In front of each shoulder gearbox of a packing robot sits a ring that closes the gap round the turning arm and takes the gearbox's screws. Distances run forward from the front plate's face, on the shoulder axis. The plate has a 90 mm bore, free for 10 mm behind the face, and a 6 mm dowel 54.5 above the axis, standing out 8. Eight M5 screws on a 109 circle, 22.5° off level, stand out 13 and pull 7 kN each. The gearbox's fixed nose, 80 mm across, ends at 4; the arm's neck, 70 across, turns from 10 to 27, where its 92 mm body begins. A 6 mm gauge pin must reach the neck from straight below, at 17. Crumbs must stay out. Two per robot make 600 a year.

A round part with a pilot and two bores that must run true is lathe work, so I turn it from thick-walled 6061 tube, pilot and bores in one chucking.

The bore steps to suit what lies inside: 82 mm round the fixed nose up to 10 mm, then a 72 mm lip, 15 long, that leaves a 1 mm gap round the turning neck. That narrow, long gap keeps crumbs out without rubbing. The ring is 25 thick and so stays 2 mm clear of the arm's body.

The outside is 125, which leaves 5.5 mm of metal beyond the M5 threads. These are blind and 15 deep for the 13 mm of screw; 7 kN on half the thread's cylinder, 102 mm², is about 70 MPa of shear, which 6061 bears. A 4 mm pilot centres the ring, and the dowel hole fixes its angle, so the reamed 6 mm gauge hole below is a true reference. Seat and pilot stay free of the black coat.

The part in build123d (millimetres):

```python
"""Shoulder ring. It shrouds the reducer's nose and takes the reducer's screws. z = 0 lies on the plate, and is bare metal."""

import math
from build123d import *

PITCH = {3: 0.5, 4: 0.7, 5: 0.8, 6: 1, 8: 1.25, 10: 1.5}
TAP_DRILL = {3: 2.5, 4: 3.3, 5: 4.2, 6: 5, 8: 6.8, 10: 8.5}
LEAD_IN = 0.5
DRILL_POINT = 0.3  # of the diameter
PILOT_PLAY = 0.04
DOWEL_D = 6
DOWEL_SLIP = 0.03
REDUCER_PILOT = 90
REDUCER_PCD = 109
EIGHT = [45 * (k + 0.5) for k in range(8)]
RING_D, RING_T, RING_R = 125, 25, 4
RING_BORE, RING_THROAT, RING_LIP, RING_PILOT, RING_THREAD = 82, 72, 15, 4, 15
RING_DOWEL, RING_DOWEL_DEEP = (0, REDUCER_PCD / 2), 10
ZERO_PIN_D, RING_ZERO_Z = 6, 17
UP = (Align.CENTER, Align.CENTER, Align.MIN)
DOWN = (Align.CENTER, Align.CENTER, Align.MAX)


def polar(diameter, angles):
    return [(diameter / 2 * math.cos(math.radians(a)), diameter / 2 * math.sin(math.radians(a))) for a in angles]


def bore(diameter, depth):
    """A hole that runs down from each active location."""
    Cylinder(diameter / 2, depth, align=DOWN, mode=Mode.SUBTRACT)


def drill_depth(size, thread):
    return thread + 3 * PITCH[size]


def tapped(size, thread):
    """A blind tapped hole that runs down from each active location."""
    bore(size, thread)
    bore(TAP_DRILL[size], drill_depth(size, thread))


def pointed(diameter, depth):
    """A blind hole that runs down from each active location, reamed down to the drill's point."""
    bore(diameter, depth)
    with Locations((0, 0, -depth)):
        Cone(0, diameter / 2, DRILL_POINT * diameter, align=DOWN, mode=Mode.SUBTRACT)


def rims(part, diameter):
    return part.edges().filter_by(GeomType.CIRCLE).filter_by(lambda edge: abs(2 * edge.radius - diameter) < 0.001)


FLIP = Rot(180, 0, 0)
ALONG_Y = Rot(-90, 0, 0)

with BuildPart() as ring:
    Cylinder(RING_D / 2, RING_T, align=UP)
    fillet(rims(ring, RING_D).sort_by(Axis.Z)[-1], RING_R)
    Cylinder((REDUCER_PILOT - PILOT_PLAY) / 2, RING_PILOT, align=DOWN)
    chamfer(rims(ring, REDUCER_PILOT - PILOT_PLAY).sort_by(Axis.Z)[0], LEAD_IN)
    Hole(RING_THROAT / 2)
    with Locations((0, 0, RING_T - RING_LIP)):
        bore(RING_BORE, RING_T)
    with Locations(*[Pos(*at) * FLIP for at in polar(REDUCER_PCD, EIGHT)]):
        tapped(5, RING_THREAD)
    with Locations(Pos(*RING_DOWEL) * FLIP):
        pointed(DOWEL_D + DOWEL_SLIP, RING_DOWEL_DEEP)
    with Locations(Pos(0, 0, RING_ZERO_Z) * ALONG_Y):
        bore(ZERO_PIN_D, RING_D)

result = ring.part
```
